- Compares two sliding bars and passes on twice the driver's travel when the follower stands still.
- Datum: centre of the driver bar's 2.2 mm hole, in the bars' mid-plane. Both bars are 1.6 mm thick and slide sideways, by up to 5.3 mm.
- Follower bar: an open hook for a 2 mm pin, 5.5 mm below the datum.
- Trip lever: its arm lies 2.2 to 4.6 mm in front of the mid-plane and is pushed to the right, above the datum.
- A coil spring, 2.6 mm outside and 2.2 mm inside, pushes left at the lever's upper end. Its axis is 5.5 mm up and 1.75 mm behind the mid-plane.
- A fixed rail behind, 2.7 mm from the mid-plane, keeps the lever in.
- Up to 4 N on any pin; turns up to 35°.
- 50,000 a year.

Doubling needs equal arms: pins at -5.5, 0 and +5.5 mm, so the output moves 11 / 5.5 = 2 times the driver.

Three pins on a flat plate come out of a simple mould in one piece, in glass-filled PBT. The plate lies 0.9 to 2.6 mm behind the mid-plane, clear of the bars by 0.1 mm and of the rail by 0.1 mm. A 6.4 mm disc round the middle pin gives it a broad face against the driver bar, so it doesn't tip.

Two pins end flush with the bars' front faces. The top one runs on to 3.6 mm in front, which gives 1.4 mm of overlap with the trip lever. With 4 N acting 3.8 mm from its root, the 2 mm pin sees 15.2 / 0.785 = 19 MPa.

A 1.6 mm spigot on the plate's edge enters the spring.

CAD program (build123d, mm):

```python
"""Differential lever. Pins for the follower, the driver and the trip lever: a lost phase doubles the travel"""

from build123d import *

DRAFT = 0.55
BAR_Y = -10
LINK, LINK_ARM, LINK_PIN = (34.6, 53.5), 5.5, 2
BIAS_AT = (LINK[0] + LINK_PIN / 2, BAR_Y + 1.75, LINK[1] + LINK_ARM)


def rect(u0, u1, v0, v1):
    return [(u0, v0), (u1, v0), (u1, v1), (u0, v1)]


def disc(at, d):
    with BuildSketch(mode=Mode.PRIVATE) as sketch, Locations(at):
        Circle(d / 2)
    return sketch.sketch


def pad(axis, start, end, outline, taper=DRAFT, mode=Mode.ADD):
    """Sketches an outline across an axis and extrudes it from start to end, narrowing by the draft."""
    plane, way = {"x": (Plane.YZ, 1), "y": (Plane.XZ, -1), "z": (Plane.XY, 1)}[axis]
    plane, depth = plane.offset(way * start), way * (end - start)
    with BuildPart(mode=Mode.PRIVATE) as feature:
        with BuildSketch(plane):
            Polygon(*outline, align=None) if isinstance(outline, list) else add(outline)
        extrude(amount=depth)
        if taper:
            draft(feature.faces() - feature.faces().filter_by(plane), plane, taper if depth > 0 else -taper)
    add(feature.part, mode=mode)


with BuildPart() as lever:
    for outline in (disc((0, 0), 6.4), rect(-1.6, LINK_PIN / 2, -LINK_ARM - 1.5, LINK_ARM + 1.5)):
        pad("y", 0.9, 2.6, outline, 0)
    pad("x", 0, 2.3, disc((BIAS_AT[1] - BAR_Y, LINK_ARM), 1.6), 0)  # spigot of the bar spring
    for z, end in [(-LINK_ARM, -0.8), (0, -0.8), (LINK_ARM, -3.6)]:
        pad("y", 1.2, end, disc((0, z), LINK_PIN))

result = lever.part
```
